Two upright plates of a machine column must be held 110 mm apart by five of these spacers, so 100 are needed a year. Each end stands in a round seat, 22.2 mm across and 2 mm deep, in the plate's inner face, and an M6 screw through the plate reaches 14 mm into the spacer from its end. The spacer takes the screws' clamping force, about 7 kN, and keeps the plates from shifting against each other; it stands indoors in dry air.

The seat bottoms are 110 + 2 × 2 = 114 mm apart, so that is the length, and the two faced ends set the distance between the plates. A diameter of 22 mm leaves 0.2 mm of play in the seats.

I turn it from 6061-T6 bar. Over the ring around the thread, about 350 mm², 7 kN is only 20 MPa, so steel would add mass for nothing. M6 threads 16 mm deep take the 14 mm of screw with 2 mm to spare, and that engagement of more than twice the diameter suits aluminium. Both ends have a 0.5 mm chamfer to find the seat. Anodising finishes it.

The model, in build123d:

```python
"""Tie rod."""

from build123d import *

FINE = {12: 0.5, 14: 1.5}
PITCH = {2: 0.4, 2.5: 0.45, 3: 0.5, 4: 0.7, 5: 0.8, 6: 1, 8: 1.25, **FINE}
LEAD_IN = 0.5
COLUMN_W = 170
SIDE_T = 30
TIE_D, TIE_SEAT = 22, 2
UP = (0, 0, 1)
DOWN = (0, 0, -1)
RIGHT = (1, 0, 0)
STANDING, HANGING = (Align.CENTER, Align.CENTER, Align.MIN), (Align.CENTER, Align.CENTER, Align.MAX)


def facing(normal, points):
    """Places whose Z is the outward normal of a face."""
    return [Plane(point, x_dir=UP if normal[0] else RIGHT, z_dir=normal).location for point in points]


def level(z, points, normal=UP):
    return facing(normal, [(x, y, z) for x, y in points])


def drill(places, diameter, depth):
    with Locations(*places):
        Cylinder(diameter / 2, depth, align=HANGING, mode=Mode.SUBTRACT)


def tap(places, size, depth, pitches=3):
    """A blind thread; the core hole runs so many pitches deeper."""
    drill(places, size, depth)
    drill(places, size - PITCH[size], depth + pitches * PITCH[size])


TIE_L, TIE_THREAD = COLUMN_W - 2 * SIDE_T + 2 * TIE_SEAT, 16

with BuildPart() as rod:
    Cylinder(TIE_D / 2, TIE_L, align=STANDING)
    chamfer(rod.edges().filter_by(GeomType.CIRCLE), LEAD_IN)
    tap(level(TIE_L, [(0, 0)]) + level(0, [(0, 0)], DOWN), 6, TIE_THREAD)

result = rod.part
```
